This tube takes liquid from a sprayer's pump to its nozzle, at up to 6 bar. Lengths run forward along its axis from the front face of the body's disc.

- **Pump cylinder:** a flat face crosses the axis at -38.6 mm, 43° to it, with a 1.4 mm port there.
- **Outlet valve:** a 3 mm ball, shut with its centre at -27 mm, lifts 1.2 mm against a 3 mm spring.
- **Spinner:** a rod with a 4.7 mm plug, pressed into the last 4 mm; its 7.6 mm head lies on your end face at 12.3 mm and keeps a 6 x 1.2 mm O-ring on.
- **Nozzle cap:** thread pitch 1.5 mm, 9.4 mm at its crest, 11.1 mm bore. A step inside it comes back to 8.7 mm when shut and must not touch. In front of that step the O-ring seals in a 7.9 mm bore. Its inner bead must be stopped at 2.85 mm.
- **Body:** encloses the tube behind the datum, 8.4 mm outside, with a disc 1.5 mm thick. It must take the cap's twist.

Yearly need: 2,000,000.

Thread outside, valve seat inside: the mould's halves form the one and a single slide the other, in PP. The slide also forms the tip's outside in front of the step at 8.3 mm, so no seam crosses the ball's seat or the O-ring's.

The foot is cut to the slope of the pump's face and covers the port. The passage starts under 2 mm wide and opens in a 60° cone for the ball. Three ribs keep the ball centred with 0.15 mm of play. From there the bore widens to 4.5 mm, where the spinner's plug is tight by 0.1 mm a side.

The thread is 10.8 mm over the crest, so it engages the cap by 0.7 mm a side. It ends at a step at 8.3 mm, 0.4 mm short of the shut cap's step. Two lugs, 11.7 mm across, are ramped in front so that the cap's bead snaps over them, and square behind to stop it.

The body is moulded round the rear. Three sharp rings melt into it, and two keys in the disc take the twist.

The part in CadQuery (millimetres):

```python
"""Barrel."""

import cadquery as cq
from math import radians, tan

PUMP = cq.Plane.XZ(origin=(0, 0, 33)).rotated((0, 0, -30))
BARREL = cq.Plane.XZ(origin=(41.3, 0, 47.6)).rotated((0, 0, 13))
DISC_T = 1.5
PAD_TOP = 7
BARREL_R = 3.2
SPIGOT_R = 2.1
SPIGOT_END = -40.2
KEY = (8, 1.2)
FUSE_RIB = 0.4
BARREL_RIBS = (-28, -20, -12)
BALL_D = 3
PORT_R = 1
OUTLET_CAGE_R = 1.9
GUIDE_L = 2
OUTLET_BALL = -27
SEAT_LOW, OUTLET_HIGH = (r / tan(radians(30)) - BALL_D for r in (PORT_R, OUTLET_CAGE_R))  # from the ball's centre
CAP_AT = 0.7
CAP_BORE_R = 5.55
TIP_PITCH, TIP_START, TIP_ROOT_R, TIP_CREST_R = 1.5, 4.35, 4.55, 5.4
TIP_STEP = 8.3
TIP_L = 12.3
PLUG_R = 2.25
PLUG_L = 4
ORING_D = 6
GROOVE_W = 1.6
LAND_R = 3.8
JET = 300
STOP_BEAD, STOP_L, STOP_R, STOP_W = 0.4, 1, 5.85, 5  # the cap's bead, and the barrel's two lugs that it meets at jet
STOP_AT = CAP_AT + JET / 360 * TIP_PITCH + STOP_L - (CAP_BORE_R + STOP_BEAD - STOP_R)
TIP_THREAD = dict(root=TIP_ROOT_R, crest=TIP_CREST_R, width=0.45, flank=15, pitch=TIP_PITCH, start=TIP_START, spans=[(k / 2, k / 2 + 0.5) for k in range(5)])


def on(plane, along, above=0):
    """A point of a side plane, in the sprayer's coordinates."""
    return plane.toWorldCoords((along, above))


def axial(plane, along):
    """The place of a round piece whose z runs along a side plane's x."""
    return cq.Plane(on(plane, along), plane.yDir, plane.xDir)


def turned(points):
    """A round piece from its (radius, height) outline."""
    return cq.Workplane("XZ").polyline(points).close().revolve(360, (0, 0, 0), (0, 1, 0))


def ridges(thread):
    """The lengths of a right-hand thread's ridge, with its root sunk into the wall."""
    crest, half, pitch = thread["crest"], thread["width"] / 2, thread["pitch"]
    root = thread["root"] - 0.2
    foot, lengths = half + (crest - root) * tan(radians(thread["flank"])), cq.Workplane()
    for first, last in thread["spans"]:
        ridge = (
            cq.Workplane("XZ")
            .polyline([(root, -foot), (crest, -half), (crest, half), (root, foot)])
            .close()
            .sweep(cq.Wire.makeHelix(pitch, pitch * (last - first), root), isFrenet=True)
            .rotate((0, 0, 0), (0, 0, 1), 360 * first)
            .translate((0, 0, thread["start"] + first * pitch))
        )
        lengths = lengths.union(ridge)
    return lengths


def ball_guides(height):  # three ribs that keep a ball over its seat
    return (
        cq.Workplane("XY", origin=(0, 0, height))
        .polarArray(BALL_D / 2 + 0.15, 60, 360, 3)
        .rect(1, 0.8, centered=(False, True))
        .extrude(GUIDE_L)
    )


def fuse_ribs(radius, places):
    ribs = cq.Workplane("XZ")
    for along in places:
        ribs = ribs.polyline([(radius - 0.1, along - FUSE_RIB), (radius + FUSE_RIB, along), (radius - 0.1, along + FUSE_RIB)]).close()
    return ribs.revolve(360, (0, 0, 0), (0, 1, 0))


def barrel_form():  # the barrel's outside as far as the disc's face
    form = turned([(0, SPIGOT_END), (SPIGOT_R, SPIGOT_END), (SPIGOT_R, OUTLET_BALL - 6), (BARREL_R, OUTLET_BALL - 2), (BARREL_R, 0), (0, 0)])
    keys = cq.Workplane("XY").rect(*KEY).extrude(-DISC_T)  # two keys that take the nozzle's torque into the disc
    return form.union(fuse_ribs(BARREL_R, BARREL_RIBS)).union(keys)


def barrel_passage():  # port, ball seat, passage and the spinner's seat
    return turned([(0, SPIGOT_END), (PORT_R - 0.15, SPIGOT_END), (PORT_R, OUTLET_BALL + SEAT_LOW), (OUTLET_CAGE_R, OUTLET_BALL + OUTLET_HIGH),
                   (PLUG_R, TIP_L - PLUG_L), (PLUG_R, TIP_L), (0, TIP_L)])


axis = axial(BARREL, 0)
pad_at = axis.toLocalCoords(on(PUMP, 0, PAD_TOP))
pad_up = axis.toLocalCoords(on(PUMP, 0, PAD_TOP + 1)) - pad_at
pad = cq.Workplane(cq.Plane(pad_at, normal=pad_up)).rect(30, 30).extrude(-20)

# the thread runs out at the step
thread = ridges(TIP_THREAD).cut(cq.Workplane("XY", origin=(0, 0, TIP_STEP)).rect(20, 20).extrude(5))

# tip, with the O-ring's seat
tip = turned([(0, 0), (TIP_ROOT_R, 0), (TIP_ROOT_R, TIP_STEP), (LAND_R, TIP_STEP + 0.05), (LAND_R, TIP_L - GROOVE_W),
              (ORING_D / 2, TIP_L - GROOVE_W), (ORING_D / 2, TIP_L), (0, TIP_L)])

# two lugs, ramped in front and square behind, that the cap's bead snaps over
ring = turned([(0, STOP_AT), (STOP_R, STOP_AT), (STOP_R, STOP_AT + 0.2), (TIP_CREST_R, STOP_AT + STOP_L), (0, STOP_AT + STOP_L)])
lugs = ring.intersect(cq.Workplane("XY").box(STOP_W, 3 * STOP_R, TIP_L))

result = (
    barrel_form()
    .cut(pad)  # the slanted foot covers the cylinder's outlet port
    .union(thread)
    .union(tip)
    .union(lugs)
    .cut(barrel_passage())
    .union(ball_guides(OUTLET_BALL))
)
```
